We need the pin on which a planet gear turns. An 8 × 11 × 13 needle cage rolls directly on it.

Measured from the bottom of its front hole, the pin is held from 0 to 9.4 mm in a 7.99 mm hole, crosses a 15.2 mm gap with the planet in the middle, and is held again from 24.6 mm on in an 8.01 mm hole. A snap ring crosses the inner edge of that hole at 46 mm and keeps the pin in.

The front hole is blind, so the pin can be fitted and removed only from the rear. At peak torque the planet pushes sideways with 1,750 N. There is oil all round. Three go into each gearbox, 1,200 a year.

The needles make this pin a raceway, so it is 16MnCr5, turned, case-hardened and ground to 8 h5. It is 46 mm long and fills the space between the hole's bottom and the snap ring.

A 3.3 mm hole runs right through. It vents the blind hole when the pin is pressed in. At the rear it is tapped M4, 8 mm deep, so that a screw can draw the pin out again. That end is left soft for the thread, which lies well inside the rear hole, away from the needles.

The through hole costs little strength. With the load spread over 13 mm in a 15.2 mm gap, the bending moment is 873 N × 4.35 mm = 3,800 Nmm. The hollow section has a modulus of 48.8 mm³, so the stress is 78 MPa.

The front end has a 0.5 mm lead-in for the press fit.

The part in CadQuery (millimetres):

```python
"""Output planet pin."""

import cadquery as cq

LEAD = 0.5                      # lead-in chamfer
EDGE = 0.3                      # broken edge
PITCH = {2.5: 0.45, 3: 0.5, 4: 0.7, 5: 0.8, 6: 1, 8: 1, 12: 1.5, 55: 1.5}
PIN_D = 8
OUTPUT_PIN_AT = 25
OUTPUT_PIN_END = 71
PIN_DRAW_M, PIN_DRAW_DEPTH = 4, 8                       # the thread that a pin is drawn by; its core hole runs through as a vent

pin = (
    cq.Workplane("XY")
    .circle(PIN_D / 2)
    .extrude(OUTPUT_PIN_END - OUTPUT_PIN_AT)
    .faces("<Z").edges().chamfer(LEAD)
    .faces(">Z").edges().chamfer(EDGE)
    .faces(">Z").workplane(origin=(0, 0, 0))
    .cboreHole(PIN_DRAW_M - PITCH[PIN_DRAW_M], PIN_DRAW_M, PIN_DRAW_DEPTH)
)

result = pin
```
